A sensor between a forklift's forks checks for the pallet. This piece carries it, below the carriage's lower bar.

- Datum: centre of the sensor's rear face; x to the rear, y across, z up.
- Sensor: 36 mm wide, 44 mm high, 16 mm deep, 35 g, with two M4 x 25 screws through it at y ±12. It looks forward.
- Two steel chain lugs on the carriage are the nearest support: inner faces at y ±41, z 112 to 137, reaching well behind the sensor.
- Fork hooks slide sideways at z 47 to 99 and come to 5 mm ahead of x 0.
- Ties of the mast pass 38 mm behind x 0.
- Lift motion at 0.15 m/s, with jolts from floor joints.
- Production: 40 a year.

Hooks pass in front and mast ties behind, which leaves a slot of 43 mm. A flat plate hanging in it is the simplest carrier.

I make it from 10 mm S235, laser-cut. The upper end is 81 mm wide and 25 mm high, stands between the two chain lugs and is welded to them at both edges. The space there is 82 mm, and a plate cut to the full width would have no play to go in. The welds bridge the 0.5 mm on each side. From there it tapers to 44 mm at the sensor. The front face lies at x 0, 5 mm behind the hooks' path, and 28 mm remain to the ties.

The sensor weighs almost nothing, so strength does not set the thickness. Two M4 threads do: 10 mm gives the screws 9 mm of engagement, and no nuts are needed on the side where the mast passes. The lower corners are rounded at 5 mm.

The model, in build123d:

```python
"""Photocell arm. Hangs between the chain lugs, behind the path of the fork hooks.

Drawn with x across, y up and z to the front; the origin is the centre of the sensor's rear face.
"""

from build123d import *

SIDES = (-1, 1)
CUT = Mode.SUBTRACT
HEAVY = 25
STRAP_T = 10
SHEAVE_Y = 58
FORK_Z = 296
BAR_DROP = 152
BAR_Z = FORK_Z + BAR_DROP
LUG_RISE = 25
LUG_PLAY = 0.5  # to each chain lug, bridged by the weld
EYE_Z = FORK_Z + 65
EYE_SCREW = 12


def outline(*corners):
    """A face through corners (x, y), or (x, y, radius) where they are rounded."""
    area = sum(a[0] * b[1] - a[1] * b[0] for a, b in zip(corners, corners[1:] + corners[:1]))
    with BuildSketch() as face:
        Polygon(*[c[:2] for c in corners[:: 1 if area > 0 else -1]], align=None)
        for x, y, *radius in corners:
            if radius:
                fillet(face.vertices().sort_by_distance((x, y, 0))[0], radius[0])
    return face.sketch


def holes(d, points):
    """Round holes in the open sketch."""
    with Locations(*points):
        Circle(d / 2, mode=CUT)


top, half = BAR_Z + LUG_RISE + HEAVY - EYE_Z, SHEAVE_Y - 17 - LUG_PLAY
with BuildPart() as arm:
    with BuildSketch():
        add(outline((-22, -22, 5), (22, -22, 5), (half, top - HEAVY), (half, top), (-half, top), (-half, top - HEAVY)))
        holes(4, [(s * EYE_SCREW, 0) for s in SIDES])
    extrude(amount=-STRAP_T)

result = arm.part
```
